This member forms the long outer edge of a carrier's welded deck frame, and carries the edge of the load deck.

Measure from its front end. The frame is 1,204 mm long. The front and rear cross members, 35 mm square, butt against its inner face, centred at 17.5 and 1,186.5 mm. Two short arms of the same section meet that face at 382 and 822 mm. Brackets for a side panel are welded to its outer face near 144 and 940 mm. The deck lies along its top on a 14 mm foam strip, and all tops must be level.

Assume half of the 3,500 N payload, 1,750 N, set down midway between the two arms. It works outdoors and is powder coated with the frame. Quantity: 200 a year.

A straight member with flat faces for welding, loaded in bending, suits cold-formed square tube. I use S235, 35 by 35 mm, so that its top and bottom are level with the members that meet it.

The wall is 1.5 mm. The worst span is the 440 mm between the arms. Taken as simply supported, 1,750 N × 440 / 4 = 193 N m. The section modulus is about 2,000 mm³, so the stress is 96 MPa against a yield of 235.

The tube is sawn square to 1,204 mm and has no holes. Everything that meets it is welded to a face, and the deck only rests on it. Without holes or handed features, the same piece fits both sides.

The part in CadQuery (millimetres):

```python
"""Outer rail, along x about its middle; its front end is at x = -602."""

import cadquery as cq

HULL_REAR = 672
HULL_FRONT = -532
TUBE, TUBE_WALL = 35, 1.5
FRAME_L = HULL_REAR - HULL_FRONT


def box_section(w, h, wall, corner=None):
    """Cold-formed hollow section, EN 10305-5."""
    corner = corner or 2 * wall
    return (
        cq.Sketch()
        .rect(w, h)
        .vertices()
        .fillet(corner)
        .reset()
        .face(
            cq.Sketch().rect(w - 2 * wall, h - 2 * wall).vertices().fillet(corner - wall),
            mode="s",
        )
    )


length = FRAME_L
w = TUBE
h = TUBE
wall = TUBE_WALL

result = (
    cq.Workplane("YZ")
    .placeSketch(box_section(w, h, wall))
    .extrude(length / 2, both=True)
)
```
